A monitor's head swivels on an aluminium knuckle, and bare or painted metal must not rub there. Two identical bearing pieces go into each mount, one above and one below, so we need 40,000 a year.

The knuckle is 33 mm high and 35.5 mm across, with a 12 mm bore. A fork's flat faces stand 37 mm apart, centred on it, and slide on from the side during assembly. A plain 8 mm bolt shank runs through fork and knuckle.

Springs press the fork together with 1 kN, which should give a light, even drag. The screen adds a tipping moment of 15.8 N m across the joint. It is aimed about ten times a day and gets no grease. Rooms are dry.

Each side has a gap of (37 - 33) / 2 = 2 mm, and the bolt needs guiding in a 12 mm bore. One flanged bush does both jobs.

Acetal slides on metal without grease and moulds accurately. The flange is 2 mm thick and covers the knuckle's whole face. A 0.4 mm chamfer on its outer edge leads the fork on from the side.

The bush reaches 8 mm into the knuckle and only guides the bolt, which has at least 0.2 mm of play in it. The flanges take the tipping moment, because the fork's flat faces lie on them without play. It shifts the springs' 1 kN on each flange off centre by 15.8 N m / (2 x 1 kN) = 7.9 mm, well inside the flange's 17 mm radius. Even if only a quarter of the flange bears, about 220 mm², that is 4.5 MPa, light for acetal.

The bush is 11.7 to 11.9 mm across, so it drops into the bore by hand. Its own hole is 8.2 mm at the flange and widens slightly with the draft of the core that forms it.

CAD program (CadQuery, mm):

```python
"""Swivel washer."""

from math import radians, tan
import cadquery as cq

knuckle_d = 35.5
bush_d = 12
bush_l = 8
washer_t = 2
bolt_d = 8


def slope(degrees):
    return tan(radians(degrees))


def cored(d, depth, draft):
    """A cored hole, d across at its floor on z = 0."""
    return cq.Workplane(obj=cq.Solid.makeCone(d / 2, d / 2 + depth * slope(draft), depth))


washer = (
    cq.Workplane(obj=cq.Solid.makeCone(knuckle_d / 2, knuckle_d / 2 - 0.05, washer_t))
    .edges(">Z")
    .chamfer(0.4)  # a lead-in for the fork
)

# a bush in the knuckle
bush = cq.Workplane(
    obj=cq.Solid.makeCone(bush_d / 2 - 0.15, bush_d / 2 - 0.05, bush_l)
).translate((0, 0, -bush_l))

bore = (
    cored(bolt_d + 0.2, washer_t + bush_l, 0.6)
    .rotate((0, 0, 0), (1, 0, 0), 180)
    .translate((0, 0, washer_t))
)

result = washer.union(bush).cut(bore)
```
